The battery bay of a robot needs a lid that keeps dust and dropped screws out. It comes off for every battery change.

Coordinates: x from the robot's middle, y rearward from the drive axle, z up from the two steel ledges that carry the lid.

- The bay is 244 mm wide. It must be covered from y -192 to the rear panel's back at y 293.
- The ledges have M5 threads at x 134 and -134, each at y -110 and 212. Screw heads are 9.5 mm across.
- Side covers begin at x 141.5 on both sides. The nose cover ends at y -198; it is a hollow shell, open at its back to the bay, and its roof there lies at z 13 to 16.
- A computer hangs above at z 46.6, over x 11 to 129 and y -70 to 42.
- Battery handles stop at z -12.

It should look glossy black without painting and not drum on rough floors. One a robot, 20 a year.

A flat sheet this large would drum, so the lid is domed. A shallow dome of even thickness is a job for vacuum forming: 20 a year pay for a simple raised tool but not for a mould. The sheet is 3 mm gloss black ABS. Over a raised tool its outer face touches nothing and keeps its shine.

The lid measures 282 x 495 mm. It stops 0.5 mm short of the side covers and 1 mm behind the nose, and passes the rear panel by 5 mm.

The front flange carries a strip of black closed-cell foam, 8 mm wide, 14 mm high and 280 mm long. Without it, a slot 10 mm high between the 2.9 mm flange and the nose's roof, 13 mm up, would let dust and screws through the nose into the bay. Glued on the flange and 2 mm proud of its edge, the strip presses against the nose and closes the slot. The lid is set down a few millimetres to the rear and pushed forward over its threads, so that the nose's edge doesn't drag at the foam.

The dome rises about 42 mm outside, nearly 5 mm below the computer. Its sides start 30 degrees off upright and flatten toward the top, and the plan's corners have an 84 mm radius. The sheet therefore thins little and comes off the tool easily.

The flange's flat is about 14 mm wide at the sides, enough for a screw head beside the dome. Its four holes are 6 mm, so the M5 screws forgive small errors in trimming.

CAD program (build123d, mm):

```python
"""Top cover."""

import math
from build123d import *

TOP_SCREW_X, TOP_SCREW_Y = 134, (-110, 212)
TOP_X = 141
TOP_Y = (-197, 298)
TOP_DOME_X = 125
TOP_RIM = 9  # at the front it carries a foam strip, 8 x 14 x 280, glued on 2 mm proud of the edge
TOP_R = 84
TOP_WALL, TOP_FLANGE = 2.7, 2.9  # the sheet thins as it is formed
TOP_PROFILE = [(0, 0), (8, 14), (20, 25), (38, 33.5), (60, 38), (78, 39)]  # inset and height of the dome's inside
UP = (Align.CENTER, Align.CENTER, Align.MIN)
SIDES = (1, -1)  # left, right


def outline(points, plane=Plane.XY, radius=0):
    """A face through corners (x, y) or (x, y, radius)."""
    corners, arcs = [Vector(p[0], p[1]) for p in points], []
    for k, corner in enumerate(corners):
        r = points[k][2] if len(points[k]) > 2 else radius
        a, b = (corners[k - 1] - corner).normalized(), (corners[(k + 1) % len(corners)] - corner).normalized()
        half = math.radians(a.get_angle(b)) / 2
        arcs.append((corner + a * (r / math.tan(half)), corner + (a + b).normalized() * (r / math.sin(half) - r), corner + b * (r / math.tan(half))) if r else (corner,))
    edges = []
    for arc, following in zip(arcs, arcs[1:] + arcs[:1]):
        if len(arc) > 1:
            edges.append(Edge.make_three_point_arc(*arc))
        if (arc[-1] - following[0]).length > 1e-6:
            edges.append(Edge.make_line(arc[-1], following[0]))
    face = Face(Wire(edges))
    return plane * (face if face.normal_at().Z > 0 else -face)


def oblong(x, y, r=0):
    return [(x[0], y[0], r), (x[1], y[0], r), (x[1], y[1], r), (x[0], y[1], r)]


def bores(steps):
    """Stepped hole along +z from the current places; call it inside a builder."""
    for d, depth in steps:
        Cylinder(d / 2, depth, align=UP, mode=Mode.SUBTRACT)


def top_dome(wall):
    """The formed dome from z = 0, grown by wall."""
    sections = []
    for k, (step, z) in enumerate(TOP_PROFILE):
        (a, b), (c, d) = TOP_PROFILE[max(k - 1, 0)], TOP_PROFILE[min(k + 1, len(TOP_PROFILE) - 1)]
        slope = math.atan2(d - b, c - a) if k < len(TOP_PROFILE) - 1 else 0
        step, z = step - wall * math.sin(slope), z + wall * math.cos(slope)
        x = TOP_DOME_X - step
        sections.append(outline(oblong((-x, x), (TOP_Y[0] + TOP_RIM + step, TOP_Y[1] - TOP_RIM - step), TOP_R - step), Plane.XY.offset(z)).outer_wire())
    return Solid.make_loft(sections)


TOP_HOLES = [(side * TOP_SCREW_X, y) for side in SIDES for y in TOP_SCREW_Y]

with BuildPart() as cover:
    extrude(outline(oblong((-TOP_X, TOP_X), TOP_Y)), TOP_FLANGE)
    add(top_dome(TOP_WALL))
    add(top_dome(0), mode=Mode.SUBTRACT)
    with Locations(*TOP_HOLES):
        bores([(6, TOP_FLANGE)])

result = cover.part
```
